Drivers stop and restart charging with this button on the front of an outdoor car charger, and read the charger's state from two lamps shining through it. All depths are from the back of the 3 mm front cover, whose hole is 26.0 mm wide there. A ring on the lid behind, 25.5 mm in bore, lies 3.2 mm deep and must stop the button after 1.7 mm of travel. A guide bore of 4.9 to 4.7 mm runs from 9.5 to 18.1 mm deep and opens into a recess 6.5 mm wide; a sealing membrane over the switch lies 21.5 mm deep. A spring 8.2 mm across and 10 mm long stands on the guide and pushes outward with about 4 N. The lamps sit 6 mm each side of the axis. The button must stay in the lid when the cover is off, work from -30 to 50 °C, and be made 20,000 times a year.

The button is both a lamp window and a plunger, so one moulding in translucent polycarbonate does both jobs. That plastic also stays tough in frost.

The cap is 25.4 mm across, about 0.3 mm clear of the hole all round. It stands 2.5 mm into the 3 mm cover, so a flat object strikes the cover first. It is hollowed to a 2 mm face, which leaves the lamps a clear path.

A 29 mm flange, 1.5 mm thick, rests against the cover's back. It meets the lid's ring after 3.2 - 1.5 = 1.7 mm, so a hard push ends on the ring and not on the switch.

The stem ends 21 mm deep, 0.5 mm short of the membrane. At rest it cannot hold the switch down, and a full press pushes the membrane in by 1.2 mm. The stem tapers from 4.4 mm, as its guide does. Two hooks near its tip catch in the lid's recess when the cover is off. Two lifters in the mould form the stem with its hooks and slit. They part sideways inside the cap's hollow as the button is ejected, because a core drawn straight back would catch on the hooks.

The hooks are moulded on because a clip can't be fitted: a clip 6 mm across must slide on from the side, but even at full press its groove would be only 20.6 to 21.2 mm deep, still inside the 6.5 mm recess, which ends at the lid's back, 21.5 mm deep. So a slit 1.4 mm wide runs up the stem's last 10 mm, and each half has a hook 3 mm wide, 5.5 mm across the pair, with a square shoulder 18.9 mm deep and a slope toward the tip. The 4.7 mm bore bends each half by 0.4 mm as the button is pushed in, a strain of about 3 x 0.8 x 0.4 / 7.9² = 1.5%, which polycarbonate bears. The tips close by about 0.4 x (1 + 1.5 x 2.1 / 7.9) = 0.56 mm each, within the 0.7 mm that the slit gives them, and the hooks spring out in the recess. With the cover off, the spring lifts the button by 18.9 - 18.1 = 0.8 mm, and there the hooks hold it.

CAD program (build123d, mm):

```python
"""Front button."""

from functools import cache
from build123d import *

WALL, DRAFT, RIB_DRAFT = 3, 1, 0.6
LID_AT = 24.5
BUTTON_D = 26
STEM_D = 4.4
HOOK_Z = WALL - LID_AT + 2.6  # square shoulder of the stem's hooks
HOOKS, SLIT = (5.5, 3), (1.4, 10)  # hooks: across the pair, width; slit: width, length
CUT = Mode.SUBTRACT
MIDDLE = [(0, 0)]


def pad(sketch, start, end, draft=DRAFT, mode=Mode.ADD, on=Location()):
    """A sketch at Z = start, extruded to Z = end and narrowing by its draft."""
    body = extrude(sketch, abs(end - start), dir=(0, 0, 1), taper=draft, mode=Mode.PRIVATE)
    add(on * Pos(0, 0, start) * (body if end > start else body.mirror(Plane.XY)), mode=mode)


def rounds(places, d, start, end, draft=RIB_DRAFT, mode=Mode.ADD, on=Location()):
    """Round bosses."""
    with BuildSketch(mode=Mode.PRIVATE) as outline, Locations(*places):
        Circle(d / 2)
    pad(outline.sketch, start, end, draft, mode, on)


def holes(places, d, start, end, draft=0, on=Location()):
    rounds(places, d, start, end, draft, CUT, on)


@cache
def make_front_button():
    with BuildPart() as button:  # Z = 0 bears on the back of the cover
        rounds(MIDDLE, BUTTON_D - 0.6, 0, 2.5, DRAFT)
        fillet(button.edges().sort_by(Axis.Z)[-1], 0.8)
        rounds(MIDDLE, BUTTON_D + 3, -1.5, 0, DRAFT)
        holes(MIDDLE, BUTTON_D - 4.5, -1.5, 0.5, DRAFT)
        rounds(MIDDLE, STEM_D, 0.5, WALL - LID_AT + 0.5)
        with BuildSketch(mode=Mode.PRIVATE) as hooks:  # they keep the button in the lid while the cover is off
            SlotOverall(*HOOKS)
        pad(hooks.sketch, HOOK_Z, HOOK_Z - 2, 25)
        with BuildSketch(mode=Mode.PRIVATE) as slit:  # lets the hooks bend through the guide
            Rectangle(SLIT[0], STEM_D)
        pad(slit.sketch, WALL - LID_AT + 0.5, WALL - LID_AT + 0.5 + SLIT[1], 0, CUT)
    return button.part


result = make_front_button()
```
